This is the base plate of a small four-rotor drone. The rest of the airframe is fixed to it. Datum: centre of the plate, top face.

- Two 6.5 mm plates are glued on top and hold the motors at (±87, ±87). Under each motor hang four screw heads, 5.7 mm across, at 9.5 mm along and 8 mm across the arm.
- Posts below: M3 screws at (±42, ±42).
- A 6 mm shaft lies on the top face along X. Its two clamps, 12 x 26 mm, stand between x = 40 and 52 on each side, with M3 bolts at (±46, ±9).
- A 50 x 52 mm circuit board sits within the plate's thickness, centred at (0, 1).
- Three motor leads, 5.2 mm wide together, pass down through each arm and store their slack 70 to 104 mm from the centre.
- Loads: 4.3 N up at each motor; 350 N along the shaft, shared by the clamps and the plate's end faces at x = ±52.
- Dry, dusty rooms. 40 a year, no tooling.

Every interface can be reached by a flat outline, so I laser-cut the frame from 6.5 mm birch plywood and seal it with paint.

The arms are 14 mm wide, with a 7 mm slot from 67 to 106 mm out for the leads. That leaves two 3.5 mm strips. The motor's lift bends them with 4.3 N x 56 mm = 241 N mm; even without the glued plates this is 241/49 = 4.9 MPa, low for birch plywood.

The board gets a 62 x 68 mm window. The sides that carry the shaft clamps keep 9 mm, the others 6 mm. Ledges of 12 x 28 mm stand out under the clamps, and their ends take part of the push along the shaft.

At each motor a 31 mm pad has a 17 mm opening and four 6.6 mm ones, so the screw heads sink into the plate and can be reached from below.

The part in build123d (millimetres):

```python
"""Frame. The origin is the centre of the underside; the brief's datum, the top face, lies at z = 6.5."""

import math
from functools import cache
from build123d import *

M3_CLEAR = 3.4
MOTOR_XY, POST_XY = 87, 42
ARM_ANGLES = (45, 135, 225, 315)
FRAME_T = 6.5
BODY_W, WINDOW, WINDOW_CORNER = 80, (62, 68), 5  # the sides that carry the saddles are the wider
PAD_D = 31
ARM_W, ROOT_R, NECK_R = 14, 8, 10
ARM_SLOT_W, ARM_SLOT = 7, (67, 106)  # holds the motor leads' slack
HEAD_ROOM_D = 6.6
RECESS_D = 17
LEDGE_W, LEDGE_R = 28, 3  # carries a shaft saddle
SADDLE_L = 12
SADDLE_PITCH = 18
MOTOR_HOLES = ((9.5, 0), (-9.5, 0), (0, 8), (0, -8))
LEDGE_X, SADDLE_X = BODY_W / 2 + SADDLE_L, (BODY_W + SADDLE_L) / 2
MOTOR_AT, POST_AT = MOTOR_XY * math.sqrt(2), POST_XY * math.sqrt(2)


def on_arms(radius):
    return PolarLocations(radius, len(ARM_ANGLES), ARM_ANGLES[0])


@cache
def frame_outline():
    """The X that the frame shares with the two plates glued on top, with its window, lead slots and post holes."""
    with BuildSketch() as outline:
        Rectangle(BODY_W, BODY_W)
        with on_arms(MOTOR_AT / 2):
            Rectangle(MOTOR_AT, ARM_W)
        with on_arms(MOTOR_AT):
            Circle(PAD_D / 2)
        fillet([v for v in outline.vertices() if Vector(v).length < POST_AT], ROOT_R)
        fillet([v for v in outline.vertices() if POST_AT < Vector(v).length < MOTOR_AT], NECK_R)
        RectangleRounded(*WINDOW, WINDOW_CORNER, mode=Mode.SUBTRACT)
        with on_arms(sum(ARM_SLOT) / 2):
            SlotOverall(ARM_SLOT[1] - ARM_SLOT[0], ARM_SLOT_W, mode=Mode.SUBTRACT)
        with on_arms(POST_AT):
            Circle(M3_CLEAR / 2, mode=Mode.SUBTRACT)
    return outline.sketch


outline = frame_outline()
with BuildPart() as frame:
    with BuildSketch() as plan:
        add(outline)
        with GridLocations(LEDGE_X + BODY_W / 2, 0, 2, 1):
            Rectangle(LEDGE_X - BODY_W / 2, LEDGE_W)
        fillet([v for v in plan.vertices() if abs(abs(v.Y) - LEDGE_W / 2) < 0.01], LEDGE_R)
        with GridLocations(2 * SADDLE_X, SADDLE_PITCH, 2, 2):
            Circle(M3_CLEAR / 2, mode=Mode.SUBTRACT)
        with on_arms(MOTOR_AT):  # room for the heads of the motor screws
            Circle(RECESS_D / 2, mode=Mode.SUBTRACT)
            with Locations(*MOTOR_HOLES):
                Circle(HEAD_ROOM_D / 2, mode=Mode.SUBTRACT)
    extrude(amount=FRAME_T)

result = frame.part
```
